Four cable legs leave the rear of a metal data plug together. They need a boot that spreads their bending there and stays in the plug. Distances run along the bundle's axis from the rear face of the plug's two shells.

- Legs: 4.5 mm across, PVC jacket, touching two over two, centres 2.25 mm from the axis both ways. They may not bend tighter than 30 mm in radius.
- Shell opening: 10.2 mm square, corners of 2.85 mm radius, from the rear face to 3.5 mm inside.
- Behind that wall, a chamber 15.2 mm wide and 10.8 mm high, from 3.5 to 5.8 mm inside. Its walls draw in by 2 degrees toward one floor and by 3 degrees toward the deeper one, to 1.61 mm of length there. The floors' edges have 0.35 mm radii.
- Outside, a pull tab's arms stand 14.4 mm apart; its cross pad begins 22 mm behind the shells.
- A crimp elsewhere takes the 125 N cable pull.
- 0 to 70 °C, dry. 50,000 a year.

The boot has to follow four legs closely and can't be threaded over finished ends, so I mould it in TPE directly on the bundle. A jaw on each side of the mould shuts off between the upper and the lower leg.

Inside the shells, a 10.4 mm square neck sits in the 10.2 mm opening, squeezed 0.1 mm a side so that it doesn't rattle. Its corners are concentric with the legs, which leaves an even 0.7 mm wall round them. A flange 14.4 mm wide, 10.8 mm high and 1.5 mm long lies in the chamber and reaches 2.1 mm behind the wall on each side, 1.7 mm of it flat. A flange of 1.8 mm would be 0.19 mm too long for the deeper floor. The edges are rounded by 0.4 mm, because sharp ones would meet the floors' radii.

Outside, the boot runs back 18 mm, short of the tab's pad. It starts 12 mm wide, to cover the opening, and ends 10.4 mm square. There the wall is down to 0.7 mm, so the stiffness fades before the legs run free.

The part in FreeCAD (millimetres):

```python
"""QSFP boot.

y runs from the plug's tip toward the cable: the shells' rear face is at y = 68.
The bundle's axis is at x = 0, z = 3.8.
"""

import math

import FreeCAD as App
import Part
from FreeCAD import Vector

PLAY = 0.1
CABLE_D = 4.5
Q_LEN = 68
Q_AXIS = 3.8
Q_BOOT_ROOM = (7.6, 62.2, 64.5)
Q_BOOT = [(Q_LEN, 12, 10.6), (78, 11.4, 11.2), (86, 10.4, 10.4)]  # y, width, height
Q_NECK = 10.4
Q_FLANGE_W = 14.4
Q_FLANGE_H = 10.8
Q_FLANGE_Y = 62.6
Q_FLANGE_R = 0.4  # clears the radii of the chamber's floors


def rounded(w, h, r, z, y):
    """The outline of a rounded section about (0, z), at y."""
    dx, dz = w / 2 - r, h / 2 - r
    arcs = []
    for cx, cz, start in ((dx, dz, 0), (-dx, dz, 90), (-dx, -dz, 180), (dx, -dz, 270)):
        points = []
        for degrees in (start, start + 45, start + 90):
            a = math.radians(degrees)
            points.append(Vector(cx + r * math.cos(a), y, z + cz + r * math.sin(a)))
        arcs.append(Part.Arc(*points))
    edges = []
    for i, arc in enumerate(arcs):
        edges.append(Part.LineSegment(arcs[i - 1].EndPoint, arc.StartPoint).toShape())
        edges.append(arc.toShape())
    return Part.Wire(edges)


def along(w, h, r, z, y):
    """A rounded section about (0, z), from y[0] to y[1]."""
    return Part.Face(rounded(w, h, r, z, y[0])).extrude(Vector(0, y[1] - y[0], 0))


Q_LEGS = [(x * CABLE_D / 2, z * CABLE_D / 2) for x, z in ((-1, 1), (-1, -1), (1, 1), (1, -1))]

r = CABLE_D / 2
sections = [rounded(w, h, h / 2 - r, Q_AXIS, y) for y, w, h in Q_BOOT]
boot = Part.makeLoft(sections, True)
boot = boot.fuse(along(Q_NECK, Q_NECK, Q_NECK / 2 - r, Q_AXIS, (Q_FLANGE_Y + Q_FLANGE_R, Q_LEN)))
# this flange keeps the boot in the shells; it fits between the chamber's walls at the deeper floor
flange = along(
    Q_FLANGE_W,
    Q_FLANGE_H,
    Q_NECK / 2 - r,
    Q_AXIS,
    (Q_FLANGE_Y, Q_BOOT_ROOM[2] - 4 * PLAY),
)
end_edges = [e for e in flange.Edges if abs(e.Vertexes[0].Y - e.Vertexes[-1].Y) < 1e-6]
boot = boot.fuse(flange.makeFillet(Q_FLANGE_R, end_edges))

# The four legs, two over two, and the room between them.
length = Q_BOOT[-1][0] - Q_FLANGE_Y
room = 1.5 * CABLE_D
boot = boot.cut(
    Part.makeBox(room, length, room, Vector(-room / 2, Q_FLANGE_Y, Q_AXIS - room / 2))
)
for x, z in Q_LEGS:
    boot = boot.cut(
        Part.makeCylinder(r, length, Vector(x, Q_FLANGE_Y, Q_AXIS + z), Vector(0, 1, 0))
    )

result = boot.removeSplitter()
Part.show(result)
```
